Two circuit boards have to sit above the drive motors in a robot's sealed hull. Design what carries them. Datum: the hull's centre, x to the left, y to the rear, heights from the ground.

It rests on two motor brackets whose tops are at 90 mm, from 61 to 69 mm either side of the centreline. Their M3 threads are at x 65, y -166.2 and -122.2, and at x -65, y -109.9 and -65.9. The motors between them reach up to 89 mm.

Each board, 120 x 34 mm, lies lengthwise on two pressed-in M3 standoffs that need 4.2 mm holes, at x ±51, y -189 and -113. A gearbox rises through this level at the front: it fills x -33 to 23 back to y -165, screw heads included. Its motor runs on rearward at x 0, with its underside at 96 mm. At the rear the turret's gearbox begins at y -57.5, and at the sides the studs of the chain tensioners, which can stand at this height, reach in to x ±69.5.

The load is only the boards, under driving shocks. 40 a year.

Between the drive motors at 89 mm and the gearbox's motor at 96 mm there is room for a flat sheet and little else. So the tray is one piece of 2 mm 5052, laser-cut and not bent. It lies on the brackets with 1 mm over the drive motors and 4 mm under the other one.

The outline reaches x ±69, the brackets' outer edges, and runs from y -195 to -60, which leaves about 6 mm beyond the centres of the outermost holes at the front and rear, or 4 mm of metal, and 2.3 mm of metal beside the bracket holes. That keeps it 2.5 mm from the turret's gearbox and 0.5 mm from the tensioners' studs. At the front a notch, 76 mm wide and back to y -162, lets the gearbox through with at least 3 mm on every side. The two arms left beside it carry the boards' front standoffs.

The bracket holes are 3.4 mm for M3 screws. Left and right aren't mirror images, because the brackets aren't, so the tray can't be screwed on upside down. Turned half round, though, its holes meet the threads again, and its front edge would then lie at y -172, 7 mm into the gearbox's space. The notch must point forward; check this before the boards and the gearbox go in. It is tumbled to take off the burrs and then anodised.

The model, in build123d:

```python
"""Card tray. x and y count from the hull's centre; z = 0 is the tray's underside, 90 mm above the ground."""

import math
from build123d import *

AXLE_Y, AXLE_Z = 211.3, 72  # the wheelbase suits chains of whole links
SHEET_T = 2
AXIS_HOLES = [(-38, 0), (38, 0)]
CARD_X = 51
CARD_Y = -151
DRIVE_Z = 63
DRIVE_FACE = 61
BRACKET_T = 8
BRACKET_SCREWS = (-22, 0, 22)
CHAIN_PITCH = 8
SPROCKET_TEETH = 19
SHORT_LINKS, CHAIN_SLACK = (36, 50), 0.3  # left and right; each motor stands this much nearer the front axle than a taut chain would hold it
DRIVE_Y = [round(math.sqrt((CHAIN_PITCH * (n - SPROCKET_TEETH) / 2 - CHAIN_SLACK) ** 2 - (AXLE_Z - DRIVE_Z) ** 2) - AXLE_Y, 1) for n in SHORT_LINKS]
CLEAR = {3: 3.4, 4: 4.5, 5: 5.5, 6: 6.6}
DOWN = (Align.CENTER, Align.CENTER, Align.MAX)


def above(z):
    return Plane.XY.offset(z)


def rounded(*corners):
    """A flat outline from corners (x, y) or (x, y, radius), anticlockwise."""
    with BuildSketch() as outline:
        Polygon(*[c[:2] for c in corners], align=None)
        for x, y, radius in (c for c in corners if len(c) == 3):
            fillet(outline.vertices().sort_by_distance((x, y))[0], radius)
    return outline.sketch


def drill(face, spots, d, depth):
    with Locations(face), Locations(*spots):
        Cylinder(d / 2, depth, align=DOWN, mode=Mode.SUBTRACT)


BRACKET_SPOTS = [(s * (DRIVE_FACE + BRACKET_T / 2), y + dy) for s, y in zip((1, -1), DRIVE_Y) for dy in BRACKET_SCREWS]
TRAY_SCREWS = [spot for k, spot in enumerate(BRACKET_SPOTS) if k % 3 != 1]
CARD_POSTS = [(s * CARD_X, CARD_Y + x) for s in (1, -1) for x, _ in AXIS_HOLES]

edge = DRIVE_FACE + BRACKET_T
with BuildPart() as part:
    extrude(rounded((-edge, -195, 4), (-38, -195, 4), (-38, -162, 4), (38, -162, 4), (38, -195, 4), (edge, -195, 4), (edge, -60, 4), (-edge, -60, 4)), SHEET_T)
    drill(above(SHEET_T), TRAY_SCREWS, CLEAR[3], SHEET_T)
    drill(above(SHEET_T), CARD_POSTS, 4.2, SHEET_T)

result = part.part
```
